Four levers in a breaker's mechanism each swing on an axle between two frame walls. They share one design of hub, to which their flat plates are welded.

- Axle: 9.95 mm, hardened and ground.
- Walls: 86 mm apart, welded, each out of place by half a millimetre or so.
- Lever plates: mild steel or case-hardening steel, 4 to 8 mm thick, with round ends of 28 mm diameter about the axle. They sit at different places along the hub.
- Heaviest duty: a pair of plates, 16.5 mm over their outer faces and 13 mm off the middle, that brings short blows of about 6 kN onto the axle.
- The levers must not tilt or wander sideways, and must swing freely.

Yearly need: 8,000.

If the hub reaches almost from wall to wall, it keeps its lever upright and in place without collars or spacers. I make it 84.5 mm long, which leaves 0.75 mm at each end for the frame's error.

The bore is 10 mm, a running fit of 0.05 mm on the axle. The welds can draw it in by as much, so I have it reamed to 10 mm after the plates are welded on; otherwise the lever may bind. The outside is 16 mm: a wall of 3 mm takes a weld, and the 28 mm plate ends still have 6 mm of metal round it. If only the 16.5 mm of bore under the hardest-worked plates carried the 6 kN, the pressure would be 36 MPa; how the blow bends tube and axle is to be tested. Taken as a steady load, 3 kN from each plate bends the two by 104 N m between the walls. Together they have a second moment of area of 3,207 mm⁴, so the tube's skin, 8 mm out, sees 260 MPa.

Mild steel S235 yields at 235 MPa, 25 MPa too little for that blow, so I make the tube of S355, which has 95 MPa in hand and at this wall also welds without preheating. I ask the designer of the case-hardened plates to have their 28 mm ends masked before they are carburized, since a hardened skin cracks at the weld. The tube is turned to length with square ends, since those run against the walls. It has no shoulders or grooves, so each lever's plates can be welded wherever they are needed, and one piece serves all four.

CAD program (OpenSCAD, mm):

```openscad
// Short tube, of steel S355.

$fn = 96;

END_PLAY = 0.75;
WALL = 6;
WALL_Y = [-141, -49, 43, 172];  // their left faces: control | trip | transmission | charging | spring bay
CENTRE_BAY = WALL_Y[2] - WALL_Y[1] - WALL;
PIN_D = 10;
TUBE_D = 16;

eps = 0.01;

outside = TUBE_D;
inside = PIN_D;  // reamed to this after the plates are welded on
length = CENTRE_BAY - 2 * END_PLAY;

module sleeve() {
    difference() {
        cylinder(d = outside, h = length);
        translate([0, 0, -eps])
            cylinder(d = inside, h = length + 2 * eps);
    }
}

sleeve();
```
